Needed: the vertical shaft that joins gear and propeller in a toy quadcopter's drive. Datum: lower face of the lower bush, heights upward.
- Runs in two oiled bronze bushes of 2.5 mm bore, at heights 0 to 2 and 10 to 12 mm.
- Gear below the bushes: hub 5.3 mm long with a 2.41 mm bore, its top at -1.1 mm, pressed on from below.
- An E-clip to DIN 6799, size 1.9 and 0.5 mm thick, lies on the upper bush.
- Propeller above: 2.55 mm bore ending at 20.4 mm, with a flat 0.975 mm from the axis from 16.4 mm up, and an M1.4 screw across at 18.1 mm, square to the flat.
- Up to 5,500 rpm, 5.7 mN m and 0.45 N of upward pull. At rest the rotor's weight hangs on it.
- Some end float, but no more than 0.4 mm.
- 200,000 a year.

The pull changes direction: up in flight, down at rest. A 4 mm collar just under the lower bush takes the lift, and the clip takes the weight. With the collar's top at -0.3 mm, the end float is 0.3 mm. The collar also stops the gear at its right height.

Heading forms that collar from wire without turning away the rest of the bar. I use 304 stainless, which needs no plating that would alter the fit. The shaft is 27.2 mm long and ground to 2.46 mm, which leaves 0.04 mm in the bushes. A straight knurl, rolled after grinding, holds the gear. A plain shaft would hold it by a press of 0.05 mm alone, which fades as the acetal hub creeps. The knurl is 4 mm long and ends 0.3 mm under the collar. Its 24 ridges stand 0.04 mm high, 2.54 mm across, and bite into the hub. Their flanks take the torque at 5.7 / (24 x 4 x 0.04 x 1.25) = 1.2 MPa, which is little for acetal. The hub's last 1 mm, below the knurl, sits on the plain shaft and centres the gear. The knurl is too wide for the bushes, but the shaft goes in from below, so it never meets them.

The clip's groove, 1.9 mm across, is the thinnest round section that carries the torque: 16 x 5.7 / (π x 1.9³) = 4.2 MPa, which is very little for steel.

A flat 0.3 mm deep over the top 5 mm turns the propeller and lines up the tapped M1.4 cross hole.

The model, in build123d:

```python
"""Rotor shaft, upright with its lower end at z = 0; the lower face of the lower bush is at z = 6.8.

SHAFT_Z, SHAFT_TOP, CARRIER_Z, TUBE_TOP, GEAR_HUB_TOP and CROSS_Z are heights above the floor on which the toy stands.
"""

import math
from build123d import *

SMALL = 1.4
LEAD_IN = 0.3  # chamfer at both ends of the shaft
BUSH_BORE = 2.5
SHAFT_D = BUSH_BORE - 0.04
SHAFT_Z = 35.4
SHAFT_TOP = 62.6
END_FLOAT, THRUST_D, THRUST_T = 0.3, 4, 0.8  # the shaft's collar stops the gear, and bears the lift on the lower bush
CLIP_T = 0.5
CLIP_GROOVE = 1.9
FLAT_L, FLAT_DEPTH = 5, 0.3  # it drives the propeller, and lines up the cross holes
KNURL_L, KNURL_D, KNURL_RIDGES, KNURL_W = 4, SHAFT_D + 0.08, 24, 0.12  # rolled ridges, which bite into the gear's hub
CARRIER_Z = 42.2
TUBE_TOP = 54.2
GEAR_HUB_TOP = CARRIER_Z - END_FLOAT - THRUST_T
SHAFT_L, SHAFT_COLLAR, SHAFT_GROOVE = SHAFT_TOP - SHAFT_Z, GEAR_HUB_TOP - SHAFT_Z, (TUBE_TOP - 0.05 - SHAFT_Z, TUBE_TOP + CLIP_T - SHAFT_Z)
CROSS_Z = 60.3
ADD = Mode.ADD
CUT = Mode.SUBTRACT
ON_BASE = (Align.CENTER, Align.CENTER, Align.MIN)


def tan(degrees):
    return math.tan(math.radians(degrees))


def peg(d, z0, z1, taper=0, mode=ADD):
    """A round feature at each current location: d across at z0, narrowing toward z1 (a negative taper widens it)."""
    ends = [d / 2, d / 2 - abs(z1 - z0) * tan(taper)]
    with Locations((0, 0, min(z0, z1))):
        if taper:
            Cone(*(ends if z1 > z0 else ends[::-1]), abs(z1 - z0), rotation=(0, 0, 70), align=ON_BASE, mode=mode)
        else:
            Cylinder(d / 2, abs(z1 - z0), rotation=(0, 0, 70), align=ON_BASE, mode=mode)


def sides(builder):
    return builder.faces() - builder.faces().filter_by(Plane.XY)


def pad(length, width, z0, z1, taper=0, mode=ADD, corner=0, turn=0):
    """The same for a rectangle, with its corners rounded if asked."""
    with BuildSketch(Plane.XY.offset(z0)) as plan:
        if corner >= width / 2:
            SlotOverall(length, width)
        elif corner:
            RectangleRounded(length, width, corner)
        else:
            Rectangle(length, width)
    with BuildPart() as block:
        extrude(plan.sketch, abs(z1 - z0), dir=(0, 0, math.copysign(1, z1 - z0)))
        if taper:
            draft(sides(block), Plane((0, 0, z0), z_dir=(0, 0, z1 - z0)), taper)
    add(block.part, rotation=(0, 0, turn), mode=mode)


with BuildPart() as shaft:
    peg(SHAFT_D, 0, SHAFT_L)
    chamfer(shaft.edges().filter_by(GeomType.CIRCLE), LEAD_IN)
    peg(THRUST_D, SHAFT_COLLAR, SHAFT_COLLAR + THRUST_T)
    with PolarLocations(KNURL_D / 2 - 0.2, KNURL_RIDGES):
        pad(0.4, KNURL_W, SHAFT_COLLAR - LEAD_IN - KNURL_L, SHAFT_COLLAR - LEAD_IN)
    peg(THRUST_D, *SHAFT_GROOVE, 0, CUT)
    peg(CLIP_GROOVE, *SHAFT_GROOVE)
    with Locations((0, FLAT_DEPTH - SHAFT_D / 2 - 1)):
        pad(SHAFT_D, 2, SHAFT_L - FLAT_L, SHAFT_L, 0, CUT)
    with Locations(Location((0, 0, CROSS_Z - SHAFT_Z), (90, 0, 0))):
        peg(SMALL, -SHAFT_D, SHAFT_D, 0, CUT)  # tapped M1.4

result = shaft.part
```
